A robot's motor driver, a 44 mm square board of about 20 g, has to stand upright behind the battery, hung from the underside of a block that is 12 mm deep and 78 mm wide. Let zero be midway between the block's two M3 screws, at (0, ±30) on that underside, with x forward and z up: the block spans x = −4 to 8, the board's soldered face looks forward at x = 2, its centre is at z = −27, its four M3 holes form a 37 mm square, and the battery's nearest point is at x = 8.9. A fall may load the board with 10 N fore or aft; one bracket a year, for dry air beside warm electronics.

A flange under the block and a leg down behind the battery make a simple angle, so I cut it from 2 mm 5052 sheet and bend it once, at 2 mm inside radius. This alloy bends without cracking.

The leg's front face is at x = 8, 0.9 mm clear of the battery. Clinched M3 standoffs, 6 mm long and flush with that face, put the board at x = 2 and leave 4 mm of air behind its solder joints.

The leg is 49 mm wide and 51.5 mm long, a little more than the board. The 10 N fall load acts 27 mm down: 270 / 32.7 = 8 MPa at the bend.

The screws are 60 mm apart, wider than the leg, so the flange has ears out to 70 mm, 7.5 mm deep. In a rearward push it pivots on its rear edge, and each ear holds 270 / 4 / 2 = 34 N, 5.5 mm from its root: about 37 MPa, well below yield. The upper standoff holes end only 2.4 mm from the bend and would be pulled oval, so holes are drilled after bending. Last comes black anodising; the standoffs are clinched in after it, because the acid bath would attack steel ones.

The part in FreeCAD (millimetres):

```python
"""Driver bracket. z = 0 is the top of the flange, x = 0 the face toward the battery, 8 mm forward of the brief's zero."""

import math
import FreeCAD as App
import Part
from FreeCAD import Vector

CLEAR = {2: 2.4, 2.5: 2.9, 3: 3.4, 4: 4.5, 5: 5.5, 6: 6.6}
WASHERS = {3: (3.2, 7, 0.5), 4: (4.3, 9, 0.8), 5: (5.3, 10, 1)}
CLINCH_D = 4.2
W4 = WASHERS[4][2]
TYRE_D = 127
AXLE_Z = TYRE_D / 2
DECK_T = 6
PLATE_TOP = 32.8
BLOCK_TOP = PLATE_TOP - DECK_T
LOWER_POST_L = 38
UPPER_POST_L = 102
STANDOFF_L = 18
LOWER_Z = AXLE_Z + BLOCK_TOP
LOWER_TOP = LOWER_Z + DECK_T
MIDDLE_Z = LOWER_TOP + LOWER_POST_L + 2 * W4
MIDDLE_TOP = MIDDLE_Z + DECK_T
STANDOFF_Z = MIDDLE_TOP + W4 + UPPER_POST_L
TOP_Z = STANDOFF_Z + STANDOFF_L + W4
KEYPAD_T = 1.5
KEY_BLOCK_X = -34
KEY_BLOCK_H = 10
KEY_SCREW_Y = 30
KEY_BLOCK_Z = TOP_Z - KEYPAD_T - KEY_BLOCK_H
DRIVER_HOLE = 18.5
DRIVER_Z = 225
DRIVER_HOLES = [(i * DRIVER_HOLE, j * DRIVER_HOLE) for i in (-1, 1) for j in (-1, 1)]
BRACKET_T, BRACKET_R, BRACKET_X, BRACKET_W, BRACKET_DROP, BRACKET_FLANGE, BRACKET_EARS, BRACKET_EAR = 2, 2, -28, 49, 51.5, 12, 70, 7.5

KEY_SCREWS = [(KEY_BLOCK_X - 2, s * KEY_SCREW_Y) for s in (-1, 1)]

bend = BRACKET_R + BRACKET_T


def point(x, z):
    return Vector(x, -BRACKET_W / 2, z)


def bend_arc(r):
    mid = -bend + r * math.sqrt(0.5)
    return Part.Arc(point(-bend, -bend + r), point(mid, mid), point(-bend + r, -bend))


side = Part.Wire([
    Part.makePolygon([point(-bend, -BRACKET_T), point(-BRACKET_FLANGE, -BRACKET_T), point(-BRACKET_FLANGE, 0), point(-bend, 0)]),
    bend_arc(bend).toShape(),
    Part.makePolygon([point(0, -bend), point(0, -BRACKET_DROP), point(-BRACKET_T, -BRACKET_DROP), point(-BRACKET_T, -bend)]),
    bend_arc(BRACKET_R).toShape(),
])
bracket = Part.Face(side).extrude(Vector(0, BRACKET_W, 0))

ears = Part.makeBox(BRACKET_EAR, BRACKET_EARS, BRACKET_T, Vector(-BRACKET_FLANGE, -BRACKET_EARS / 2, -BRACKET_T))
bracket = bracket.fuse(ears).removeSplitter()

holes = [Part.makeCylinder(CLEAR[3] / 2, 3 * BRACKET_T, Vector(x - BRACKET_X, y, -2 * BRACKET_T)) for x, y in KEY_SCREWS]
# self-clinching standoffs M3
holes += [
    Part.makeCylinder(CLINCH_D / 2, 3 * BRACKET_T, Vector(-2 * BRACKET_T, u, DRIVER_Z + v - KEY_BLOCK_Z), Vector(1, 0, 0))
    for u, v in DRIVER_HOLES
]

result = bracket.cut(holes)
Part.show(result)
```
